**Foot along one side of a large alternator**

The machine weighs about 4.7 t and stands on four rubber mounts, two under each foot. Sizes are from the middle of the foot's length and from the shaft's axis.

- Mounts: M20 threads 330 mm to each side of the middle, 520 out from the axis. Their tops are 500 below it.
- Gussets: three upright plates, 20 thick, join the foot to the alternator's shell. They stand at the middle and 480 to each side. Their lower edges run from 420 to 600 out, and are welded all round.
- Load: 11.5 kN of weight on each mount. A sideways shock of 0.8 g tips the machine and raises this to 20.4 kN on one side.
- The bolts are put in from above, between the gussets.
- Engine-room air, painted.
- Yearly need: 120.

A single flat bar under all three gussets keeps both mount faces in one plane, which two separate pads would not do after welding. It is cut from S235 plate and drilled; 120 a year call for nothing more.

At 1,000 x 200 mm it stands 10 mm out past the gussets on every side, which leaves a ledge for the fillet welds. Its middle therefore lies 510 mm from the shaft, and the two 22 mm holes sit 10 mm outside that line to meet the mounts at 520.

Thickness follows from bending. Each mount pushes up 150 mm from the outer gusset, in a span of 480. At 20.4 kN, and with the span taken as freely supported, the moment is 20.4 x 0.15 x 0.33 / 0.48 = 2.1 kN m. Plate of 25 mm, less the hole, has a section modulus of 18.5 cm³ and so reaches 113 MPa, about half of its yield.

CAD program (FreeCAD, mm):

```python
"""Stator foot. The origin is the middle of its underside, 510 out from the shaft's axis and 500 below it; -y points away from the shaft."""

import FreeCAD as App
import Part
from FreeCAD import Vector


def both(half):
    return (-half, half)


def middle(limits):
    return (limits[0] + limits[1]) / 2


def above(limits, foot):
    return (limits[0] - foot, limits[1] - foot)


def grid(us, vs):
    return [(u, v) for u in us for v in vs]


CLEAR = {5: 5.5, 6: 6.6, 8: 9, 10: 11, 12: 13.5, 16: 17.5, 20: 22, 24: 26}
SKID_Y = 520
FOOT_BOLT = (20, 50)
ALTERNATOR_FEET_X = (-1290, -630)
FOOT_THICK = 25
CORE_X = (-1360, -560)
STATOR_FOOT = (1000, 200)
STATOR_FOOT_Y = 510


def block(x, y, z, radius=0, axis=Vector(0, 0, 1)):
    """A block between the given limits, with its edges along axis rounded."""
    feature = Part.makeBox(max(x) - min(x), max(y) - min(y), max(z) - min(z),
                           Vector(min(x), min(y), min(z)))
    if radius:
        edges = [e for e in feature.Edges
                 if e.tangentAt(e.FirstParameter).cross(axis).Length < 1e-6]
        feature = feature.makeFillet(radius, edges)
    return feature


def holes(shape, z, points, diameter, depth):
    for x, y in points:
        shape = shape.cut(Part.makeCylinder(diameter / 2, depth, Vector(x, y, z)))
    return shape


part = block(both(STATOR_FOOT[0] / 2), both(STATOR_FOOT[1] / 2), (0, FOOT_THICK), 10)
part = holes(part, 0, grid(above(ALTERNATOR_FEET_X, middle(CORE_X)), [STATOR_FOOT_Y - SKID_Y]),
             CLEAR[FOOT_BOLT[0]], FOOT_THICK)

result = part
Part.show(result)
```
